The hull of a survey drone is made of two thin ABS shells that meet edge to edge in a level plane. Between each pair of arm stubs the joint needs a backing from inside.

- Datum: the hull's upright axis and the seam's plane. The inner wall has a radius of 202.8 mm there.
- The stubs' axes lie 30° to each side of the joint's middle. A blend leads into each stub, with an inner radius of 77.2 mm, centred 280 mm from the axis and 8.75° from the middle.
- Above the seam the wall curves inward on a 98.8 mm radius, below it on 63.3 mm. Inside the stubs the bore's radius is 24.3 mm. A liner of 24.2 mm outside radius, bonded to both shells, starts in each stub 238 mm from the hull's axis, measured along the stub.
- It holds both edges flush when the hull is gripped by hand; it carries no flight load.
- Bonded for life; outdoor use.
- 240 a year.

The backing has to follow a curve that reverses twice, and bond to ABS. I cut it from 1 mm ABS sheet by laser and bend it hot over a form, so it takes the same adhesive as the shells and moves with them in heat.

The strip is 12 mm wide, 6 mm for each shell. At that distance from the seam the lower wall has come in by 63.3 - √(63.3² - 6²) = 0.28 mm. A glue bed of 0.4 mm takes that up, so the strip can stay flat across its width.

Its middle covers 8.5° to each side at 201.4 mm inside radius. After 2 mm of flat, where the curve reverses, it follows each blend for 50° at 77.6 mm. Along the blends the lower wall comes in faster, by about 1.0 mm at the strip's lower edge near its ends. The flat sets the strip's bend 0.8 mm nearer the stub than the blend's own centre, so the bed grows to 0.4 + 0.8 × sin 50° = 1.0 mm there. The lower edge would still touch by up to 0.1 mm, so I bond the strip that much further in. The adhesive must then fill 1.1 mm at the ends, which a thin solvent cement can't.

It stops short of the stubs on purpose. The liner begins 1.4 mm beyond its ends, but the wall is still 3.6 mm clear of it there and meets it only where the blend ends, 280 × cos 21.25° = 261 mm along the stub. As drawn, about 25 mm of seam at each end of the strip therefore has no backing. The wedge between liner and wall must be filled across the seam with a two-part methacrylate paste when the shells are closed. The same paste can fill the strip's bed.

CAD program (OpenSCAD, mm):

```openscad
// Seam strip. Bonded into both shells; it follows the parting round the body and out along the blends.

$fn = 720;

SKIN = 1.2;
HULL_R = 204;

// laps the hull's seam from stub to stub
STRIP_W = 12;
STRIP_T = 1;
STRIP_BED = 0.4;
STRIP_FLAT = 2;
STRIP_BODY_ANGLE = 8.5;
STRIP_BLEND_ANGLE = 50;
STUB_BLEND = 76;

// inside the bends
STRIP_BODY_R = HULL_R - SKIN - STRIP_BED - STRIP_T;
STRIP_BLEND_R = STUB_BLEND + SKIN + STRIP_BED;

// centre of the blend, past the end of the flat
blend_d = STRIP_BODY_R + STRIP_T + STRIP_BLEND_R;
blend_centre = [
    blend_d * cos(STRIP_BODY_ANGLE) - STRIP_FLAT * sin(STRIP_BODY_ANGLE),
    blend_d * sin(STRIP_BODY_ANGLE) + STRIP_FLAT * cos(STRIP_BODY_ANGLE)
];

function arc(centre, r, start, sweep) =
    let (n = ceil(abs(sweep) * $fn / 360))
    [for (i = [0:n]) centre + r * [cos(start + sweep * i / n), sin(start + sweep * i / n)]];

// one face of the strip, t out from its inner face: body, flat, blend
function face_line(t) = concat(
    arc([0, 0], STRIP_BODY_R + t, 0, STRIP_BODY_ANGLE),
    arc(blend_centre, STRIP_BLEND_R + STRIP_T - t, 180 + STRIP_BODY_ANGLE, -STRIP_BLEND_ANGLE)
);

module half_profile() {
    inner = face_line(0);
    outer = face_line(STRIP_T);
    polygon(concat(outer, [for (i = [len(inner) - 1:-1:0]) inner[i]]));
}

module strip() {
    linear_extrude(height = STRIP_W, center = true)
        union() {
            half_profile();
            mirror([0, 1]) half_profile();
        }
}

strip();
```
